Cables and hoses reach a moving lift carriage through a plastic cable chain. This arm pulls the chain's moving end up and down.

The datum is on the side face of the carriage's beam, level with the top of the chain's end flange:
- The arm is held by two M6 screws into blind nuts in that face, 45 below the datum and 70 apart along the beam.
- The flange is 15 thick and 100 wide, centred 72 out from the face. Two M6 screws enter it from above, at 42 and 102 out. They stand 17 along the beam from the middle of the lower pair, to the right as one looks at the face.
- A guard runs 181 out from the face.
- A snagged chain may pull with 300 N. Speed is 107 mm/s.
- 60 a year, indoors.

The flange screws come from above and the beam screws from the side, so an angle bent from one sheet joins them without a weld. The sheet is S235, 5 thick and 120 wide.

The shelf reaches 132 out, which covers the outer flange screw at 102 and stays 49 from the guard. The other leg hangs 75 down the beam, so that 25 of it lies below the screws and props the arm when the chain pulls down.

A 300 N snag at 72 out makes 21.6 N m. On a section 120 × 5, less two 6.6 screw holes, that is 49 MPa.

The blank is laser-cut and bent once, with an inside radius of 5. The four 6.6 holes are drilled afterwards in a jig, so the bend's tolerance does not shift them. Then it is tumbled and painted.

CAD program (OpenSCAD, mm):

```openscad
/*
Tow arm.

The origin is on the beam's face, level with the shelf's top: 5 above the datum, and midway between the beam screws.
x runs out from the face, y up, and z along the beam, to the left as one looks at the face.
*/

$fn = 96;

RIGHT = [0, 90, 0];
FRONT = [90, 0, 0];
CLEAR_6 = 6.6;  // ISO 273, medium
TUBE = 120;
HALF = TUBE / 2;
POST_X = 725;
OUTER_X = POST_X + HALF;
TRAY_Y = 780;
CARRIER_H = 40;
CARRIER_R = 125;
CARRIER_X = 857;
CARRIER_FIXED_Y = TRAY_Y - CARRIER_H / 2;
CARRIER_MOVING_Y = CARRIER_FIXED_Y - 2 * CARRIER_R;
CARRIER_END_SCREWS = [[-30, 32], [30, 32]];
ARM_T = 5;
ARM_W = 120;
ARM_L = 132;
ARM_H = 75;
ARM_Y = 525;
ARM_Z = 925;
ARM_SCREWS = [-35, 35];
ARM_SCREW_Z = 875;
BEND_R = 1.5 * ARM_T;  // to the middle of the sheet
eps = 0.01;

function arc(centre, r, from, to, steps = $fn / 4) =
    [for (i = [0 : steps])
        let (a = from + (to - from) * i / steps)
        centre + r * [cos(a), sin(a)]];

module profile() {
    outer_r = BEND_R + ARM_T / 2;
    inner_r = BEND_R - ARM_T / 2;
    centre = [outer_r, -outer_r];
    polygon(concat(
        [[ARM_L, 0]],
        arc(centre, outer_r, 90, 180),
        [[0, -ARM_H], [ARM_T, -ARM_H]],
        arc(centre, inner_r, 180, 90),
        [[ARM_L, -ARM_T]]
    ));
}

// Cuts through the sheet, from a point on its outer face.
module drill(at, along) {
    translate(at)
        rotate(along)
            translate([0, 0, -eps])
                cylinder(d = CLEAR_6, h = ARM_T + 2 * eps);
}

difference() {
    linear_extrude(height = ARM_W, center = true)
        profile();

    for (y = ARM_SCREWS)
        drill([0, ARM_SCREW_Z - ARM_Z, y], RIGHT);

    for (p = CARRIER_END_SCREWS)
        drill([CARRIER_X - OUTER_X + p[0], 0, ARM_Y - CARRIER_MOVING_Y - p[1]], FRONT);
}
```
